A toothed round rod guides one jaw of a gripper and keeps it in step with the other. Positions count from the middle of the teeth, the jaw's side positive.
- Pinion: module 0.6, 32 teeth, 20 degrees, its axis 13.5 from the rod's. Travel ±14 mm.
- Bronze bushes, 10 mm bore, lie 22.5 to 34.5 either side of the housing's centre, with a way for teeth up to 102 degrees wide. Seals start at 34.5 and may meet no tooth.
- Jaw: face at 57.5; round seat 10 × 15.3 deep, then a slot 7 wide to 18 deep. An M5 × 25 screw reaches 21.5 into the rod.
- The tail must pass −52 but not −56.5.
- Two 5 × 2 magnets, 7 apart, opposite the teeth and inside the round.
- 21 N m of bending, 213 N on the teeth; coolant.
- 1,000 a year.

The teeth may reach 34.5 − 14 = 20.5 from the middle. Twenty-one gaps take 39.6 mm, or 19.8 each way, and stop 0.7 short of the seal.

21 N m at the jaw's face, on the 91 mm³ left round the M5 thread, gives 231 MPa. I use stainless 420 bar with a yield of 600, turned, toothed, induction hardened and ground to 9.97.

The teeth must face the pinion squarely, so the end is a tenon 6.97 across flats that fits the jaw's slot. It is 3 long, and the round shoulder behind it stays 0.3 clear of its seat. Only the tenon's end bears, so the screw clamps on one face. The thread starts 14 deep, which gives the screw length to stretch.

The magnet seats have their floor 2.25 from the axis, so a 2 mm magnet lies within the round. A hexagon socket in the tail turns the rod until the tenon enters.

The part in CadQuery (millimetres):

```python
"""Rack rod. Along z, the jaw's end up; the teeth look toward -y."""

import math
import cadquery as cq

PITCH = {2.5: 0.45, 3: 0.5, 4: 0.7, 5: 0.8, 6: 1, 7: 1}
RUN_OUT = 2.5  # pitches of core hole under a blind thread
DRILL_POINT = 140
LEAD = 0.3  # lead-in chamfer
PLAY = 0.03  # running and locating fits, taken off the shaft
STROKE = 28  # each jaw
SHUT_GAP = 5.5  # housing to jaw when shut; it leaves 2 between the rod tails and the fingers
JAW_GAP = 8
BODY_L = 76
END = BODY_L / 2
GUIDE_Y = 13.5
ROD_SEAT = 18
RACK_D = 10
ROD_M = 5
ROD_NECK_D, ROD_NECK, ROD_THREAD = 5.3, 14, 23  # the thread lies deep, so the screw stretches over 17.5
TAIL_PROUD = 2.5  # beyond the housing when wide open
NOSE_L, NOSE = 1, 0.4  # lead-in for the seals
TAIL_KEY, TAIL_SOCKET, TAIL_PILOT = 4, 4, 5.5  # holds a rod while its screw is tightened
TENON_D, TENON_AF, TENON_L = 8.6, 7, 3  # two flats clock the rack in its jaw within 0.4 degrees
MAGNET_PITCH = 7
MAGNET_SEAT_D, MAGNET_Y = 5.2, 2.25  # floor from the rack's axis; the magnets lie inside its round
MODULE, TEETH, PRESSURE_ANGLE, BACKLASH = 0.6, 32, 20, 0.03
RACK_GAPS, RACK_FLAT_L = 21, 39.6
OPENED = JAW_GAP - SHUT_GAP
PISTON_X = OPENED - STROKE / 2  # the middle of the right jaw's teeth, from the housing's centre
JAW_X = END + JAW_GAP
ROD_END = JAW_X + ROD_SEAT - PISTON_X  # this and TAIL_END count from the middle of the teeth
TAIL_END = END + TAIL_PROUD + STROKE / 2
MAGNET_ZS = (-MAGNET_PITCH / 2, MAGNET_PITCH / 2)
TOOTH_PITCH = math.pi * MODULE
PITCH_R = MODULE * TEETH / 2
RACK_LINE = GUIDE_Y - PITCH_R  # pitch line from the rack's axis


def point_length(d):
    return d / 2 / math.tan(math.radians(DRILL_POINT / 2))


def turned(points):
    """A round solid about z from its (radius, z) profile."""
    return cq.Workplane("XZ").polyline(points).close().revolve(360, (0, 0, 0), (0, 1, 0))


def ground_rod_with_tenon():
    r = (RACK_D - PLAY) / 2
    shoulder = ROD_END - TENON_L
    return turned([
        (0, -TAIL_END),
        (r - NOSE, -TAIL_END),
        (r, -TAIL_END + NOSE_L),
        (r, shoulder - NOSE_L),
        (r - NOSE, shoulder),
        (TENON_D / 2, shoulder),
        (TENON_D / 2, ROD_END - LEAD),
        (TENON_D / 2 - LEAD, ROD_END),
        (0, ROD_END),
    ])


def jaw_end_hole():
    """The sunk thread in a rod's jaw end."""
    core_d = ROD_M - PITCH[ROD_M]
    core = ROD_THREAD + RUN_OUT * PITCH[ROD_M]
    return turned([
        (0, ROD_END),
        (ROD_NECK_D / 2, ROD_END),
        (ROD_NECK_D / 2, ROD_END - ROD_NECK),
        (ROD_M / 2, ROD_END - ROD_NECK - point_length(ROD_NECK_D - ROD_M)),
        (ROD_M / 2, ROD_END - ROD_THREAD),
        (core_d / 2, ROD_END - ROD_THREAD),
        (core_d / 2, ROD_END - core),
        (0, ROD_END - core - point_length(core_d)),
    ])


def tail_pilot():
    """The drilled hole under the socket in a rod's tail."""
    return turned([
        (0, -TAIL_END),
        (TAIL_KEY / 2 + NOSE, -TAIL_END),
        (TAIL_KEY / 2, -TAIL_END + NOSE),
        (TAIL_KEY / 2, -TAIL_END + TAIL_PILOT),
        (0, -TAIL_END + TAIL_PILOT + point_length(TAIL_KEY)),
    ])


flank = math.tan(math.radians(PRESSURE_ANGLE))
half_gap = TOOTH_PITCH / 4 + BACKLASH / 2
root, tip = half_gap - 1.25 * MODULE * flank, half_gap + MODULE * flank

tenon_flats = (
    cq.Workplane("XY", origin=(0, 0, ROD_END - TENON_L))
    .pushPoints([(side * (TENON_AF - PLAY + RACK_D) / 2, 0) for side in (-1, 1)])
    .rect(RACK_D, RACK_D)
    .extrude(TENON_L)
)
rack_flat = (
    cq.Workplane("XY")
    .box(RACK_D, RACK_D, RACK_FLAT_L)
    .translate((0, -RACK_LINE - MODULE - RACK_D / 2, 0))
)
gap = cq.Sketch().polygon([
    (1.25 * MODULE, -root),
    (1.25 * MODULE, root),
    (-MODULE, tip),
    (-MODULE, -tip),
    (1.25 * MODULE, -root),
])
tooth_gaps = (
    cq.Workplane("YZ", origin=(0, -RACK_LINE, 0))
    .rarray(1, TOOTH_PITCH, 1, RACK_GAPS)
    .placeSketch(gap)
    .extrude(RACK_D, both=True)
)
magnet_seats = (
    cq.Workplane("XZ", origin=(0, MAGNET_Y, 0))
    .pushPoints([(0, z) for z in MAGNET_ZS])
    .circle(MAGNET_SEAT_D / 2)
    .extrude(-RACK_D / 2)
)
hexagon_socket = (
    cq.Workplane("XY", origin=(0, 0, -TAIL_END))
    .polygon(6, TAIL_KEY / math.cos(math.pi / 6))
    .extrude(TAIL_SOCKET)
)

result = (
    ground_rod_with_tenon()
    .cut(tenon_flats)
    .cut(rack_flat)
    .cut(tooth_gaps)
    .cut(magnet_seats)
    .cut(jaw_end_hole())
    .cut(tail_pilot())
    .cut(hexagon_socket)
)
```
